- Drives one rubber track of a slope mower.
- Track: pitch 60 mm, with pockets 38 long, 14 wide and 14 deep in its running face. Its cords lie 8 mm outside that face. Guide horns leave almost 40 mm free between them.
- Shaft: 25 mm, 35 mm long from a 30 mm shoulder, with an 8 x 7 x 28 key and an M10 thread in its end.
- The track's middle plane lies 18 mm from the shoulder.
- The shaft turns at 80 rpm, with 60 N m rated and 115 N m at peak.
- Wanted from these: at least 3 km/h, and at least 1,050 N of pull at peak.
- It runs in mud, grit and wet grass.
- Needed: 1,200 a year.

Speed and pull settle the tooth count. Eleven teeth at 60 mm give a pitch radius of 105 mm, hence 3.2 km/h and 1,095 N. Ten would be too slow, and twelve would pull only about 1,000 N.

Teeth, web and long hub in one piece suit a sand casting, and ductile iron stands knocks from stones. The mould parts in the middle plane, with 2 degrees of draft on the teeth. They are 12 mm wide and 13 mm high, which leaves 1 mm on either side and at the tip in the pocket. The running face sits at radius 97, 8 mm inside the cords.

The hub is 36 mm long, which centres the teeth on the track and covers the shaft's end by 1 mm, so that an end bolt can clamp it. At peak, the key's 20 mm of straight flank presses with 9,200 / (20 x 3) = 153 MPa. The hub's faces and bore are machined and the keyway is broached. Three windows in the 8 mm web save weight and leave 26 mm spokes.

CAD program (FreeCAD, mm):

```python
"""Sprocket."""

import math

import FreeCAD as App
import Part
from FreeCAD import Vector

SPROCKET_R = 97
TEETH = 11
SHAFT_D = 25
KEY_W = 8
KEYWAY = SHAFT_D / 2 + 3.3
SPROCKET_W, SPROCKET_WEB, SPROCKET_HUB, SPROCKET_HUB_D, TOOTH_H = 12, 8, 36, 50, 13

ORIGIN, Z = Vector(0, 0, 0), Vector(0, 0, 1)


def turned(profile):
    """A solid turned about z from (radius, z) corners."""
    points = [Vector(r, 0, z) for r, z in profile]
    return Part.Face(Part.makePolygon(points + points[:1])).revolve(ORIGIN, Z, 360)


def tapered(outline, height, taper):
    """A solid with drafted walls, from z = 0 up.

    The outline runs counterclockwise; each point comes with the centre of the arc
    to the next point, or None for a straight line.
    """
    inset = height * math.tan(math.radians(taper))

    def raised(point, normal):
        return point - normal * inset + Z * height

    def conical(start, normal, end_normal, centre):
        angle = math.atan2(normal.cross(end_normal).z, normal.dot(end_normal))
        side = Part.LineSegment(start, raised(start, normal)).toShape()
        return side.revolve(centre, Vector(0, 0, math.copysign(1, angle)), math.degrees(abs(angle)))

    walls, normals = [], []
    for i, (start, centre) in enumerate(outline):
        end = outline[(i + 1) % len(outline)][0]
        if centre is None:
            along = end - start
            normal = Vector(along.y, -along.x, 0).normalize()
            normals.append((normal, normal))
            walls.append(Part.Face(Part.makePolygon([start, end, raised(end, normal), raised(start, normal), start])))
        else:
            a, b = start - centre, end - centre
            side = math.copysign(1, a.cross(b).z)  # -1 on a hollow arc
            normal, end_normal = a * (side / a.Length), b * (side / b.Length)
            normals.append((normal, end_normal))
            walls.append(conical(start, normal, end_normal, centre))

    # the draft opens into a small cone at each sharp inner corner
    for i, (start, _) in enumerate(outline):
        before, after = normals[i - 1][1], normals[i][0]
        if (after - before).Length > 1e-6:
            walls.append(conical(start, before, after, start))

    caps = []
    for level in (0, height):
        edges = [e for w in walls for e in w.Edges
                 if not e.Degenerated and all(abs(v.Z - level) < 1e-6 for v in e.Vertexes)]
        caps.append(Part.Face(Part.Wire(Part.sortEdges(edges)[0])))
    skin = Part.Compound(walls + caps)
    skin.sewShape()
    return Part.makeSolid(skin.Shells[0])


def sprocket_outline():
    """The disc with its teeth, tips rounded."""
    radius = 3
    root, tip = Vector(SPROCKET_R - 4, -14, 0), Vector(SPROCKET_R + TOOTH_H, -6, 0)
    flank = (tip - root).normalize()
    reach = root.dot(flank)
    foot = root + flank * (math.sqrt(reach**2 - root.dot(root) + SPROCKET_R**2) - reach)
    trim = radius * math.tan((math.pi / 2 - math.atan2(flank.y, flank.x)) / 2)
    a, b = tip - flank * trim, tip + Vector(0, trim, 0)
    centre = b - Vector(radius, 0, 0)

    def other(p):
        return Vector(p.x, -p.y, 0)

    tooth = [(foot, None), (a, centre), (b, None), (other(b), other(centre)), (other(a), None), (other(foot), ORIGIN)]
    outline = []
    for i in range(TEETH):
        turn = App.Rotation(Z, 360 / TEETH * i)
        outline += [(turn.multVec(p), None if c is None else turn.multVec(c)) for p, c in tooth]
    return outline


def window_outline(inner, outer, spoke, radius):
    """The window between the spokes at 0 and 120 degrees."""
    y = spoke / 2 + radius
    c_in = Vector(math.sqrt((inner + radius) ** 2 - y**2), y, 0)
    c_out = Vector(math.sqrt((outer - radius) ** 2 - y**2), y, 0)
    line_in, line_out = Vector(c_in.x, spoke / 2, 0), Vector(c_out.x, spoke / 2, 0)
    arc_in, arc_out = c_in * (inner / (inner + radius)), c_out * (outer / (outer - radius))
    c, s = math.cos(math.radians(120)), math.sin(math.radians(120))

    def other(p):
        return Vector(p.x * c + p.y * s, p.x * s - p.y * c, 0)

    return [
        (line_in, None),
        (line_out, c_out),
        (arc_out, ORIGIN),
        (other(arc_out), other(c_out)),
        (other(line_out), None),
        (other(line_in), other(c_in)),
        (other(arc_in), ORIGIN),
        (arc_in, c_in),
    ]


def sprocket_casting(stock=0.0):
    """Parted in its middle plane; stock is what the lathe takes off the hub's faces."""
    rim, web, draft = SPROCKET_R - 14, SPROCKET_WEB / 2, 2
    hub, face = SPROCKET_HUB_D / 2, SPROCKET_HUB / 2 + stock
    lean = (SPROCKET_HUB / 2 - web) / 13
    half = tapered(sprocket_outline(), SPROCKET_W / 2, draft)
    recess = turned([(hub + lean, web), (rim - 1, web), (rim, SPROCKET_W / 2 + 1), (hub + lean / 2, SPROCKET_W / 2 + 1)])
    recess = recess.makeFillet(2, [e for e in recess.Edges if e.CenterOfMass.z < web + 0.01])
    half = half.cut(recess)
    half = half.fuse(turned([(0, 0), (hub + lean, 0), (hub + lean, web), (hub - lean * stock / 13, face), (0, face)]))
    window = tapered(window_outline(SPROCKET_HUB_D / 2 + 9, rim - 9, 26, 10), web + 1, -3)
    for i in range(3):
        half = half.cut(window.rotated(ORIGIN, Z, 120 * i))
    return half.fuse(half.mirror(ORIGIN, Z)).removeSplitter()


sprocket = sprocket_casting()
r, end = SHAFT_D / 2, SPROCKET_HUB / 2
sprocket = sprocket.cut(turned([(0, -end), (r + 0.8, -end), (r, 0.8 - end), (r, end - 0.8), (r + 0.8, end), (0, end)]))
sprocket = sprocket.cut(Part.makeBox(KEYWAY, KEY_W, SPROCKET_HUB, Vector(0, -KEY_W / 2, -end)))  # DIN 6885 keyway

result = sprocket.removeSplitter()
Part.show(result)
```
